An electric actuator lifts a mower's cutter deck. Its fixed end needs a post on the frame.

Datum: the axis of a 40 × 40 mm frame tube that runs across the machine and ends at the post; x rearward, z up.

- Actuator pin: 10 mm, across the machine, at x = -55, z = 124. The actuator's fork has a slot 8.6 mm wide and is open to 22 mm from the pin.
- The rod points rearward, 5 to 13 degrees below level, and pushes or pulls with up to 1,500 N.
- A deck lug passes close beside the post and can float into its plane. Its rear corner rises from x = -36, z = -20 to x = -51, z = 16.
- The deck's flat top lies under the post and rises to z = -26.
- Wet and dusty; two per machine, 600 a year.

The pin stands ahead of and above the tube, and a moving lug takes the space straight below it. So the post leans: its foot spans x = -27 to 27, and from there its front edge slopes forward, about 8 mm behind the path of the lug's corner.

It is a flat plate of 8 mm S235, which enters the 8.6 mm fork without spacers. The foot is 54 mm wide, which leaves 7 mm on each side of the tube for the weld. Below, it ends flush with the tube, 6 mm above the raised deck. The head is 22 mm wide, 11 mm all round the pin's axis, so it turns freely inside the fork's 22 mm.

The neck governs the strength. About 40 mm below the pin it is 24 mm wide: 1,500 × 40 / (8 × 24² / 6) = 78 MPa, a third of yield. Radii of 30 mm there spread the stress.

Laser-cut, with the pin hole reamed to 10 mm, then welded and powder-coated with the hole masked.

The part in CadQuery (millimetres):

```python
"""Anchor. Post for the actuator's fixed eye; it leans over the front deck lug, which passes ahead of its foot.
Drawn in the machine's coordinates: the frame tube's axis is at x = 330, z = 276, and the middle of the plate is on y = 0."""

import cadquery as cq

TUBE = 40
CRANK_T = 8
PUSH_PIN_D = 10
ANCHOR_X, ANCHOR_Z, OUTRIGGER_X, OUTRIGGER_Z = 275, 400, 330, 276  # the actuator's fixed pin; the frame tube's axis

low = OUTRIGGER_Z - TUBE / 2
corners = [  # (x, z, radius)
    (OUTRIGGER_X - 27, low, 4),
    (OUTRIGGER_X + 27, low, 4),
    (OUTRIGGER_X + 27, low + 50, 15),
    (ANCHOR_X + 11, ANCHOR_Z - 45, 30),
    (ANCHOR_X + 11, ANCHOR_Z + 11, 10),
    (ANCHOR_X - 11, ANCHOR_Z + 11, 10),
    (ANCHOR_X - 11, ANCHOR_Z - 45, 30),
]

anchor = (
    cq.Workplane("XZ")
    .polyline([(x, z) for x, z, radius in corners])
    .close()
    .moveTo(ANCHOR_X, ANCHOR_Z)
    .circle(PUSH_PIN_D / 2)
    .extrude(CRANK_T / 2, both=True)
)
for x, z, radius in corners:
    anchor = anchor.edges("|Y").edges(cq.selectors.NearestToPointSelector((x, 0, z))).fillet(radius)

result = anchor
```
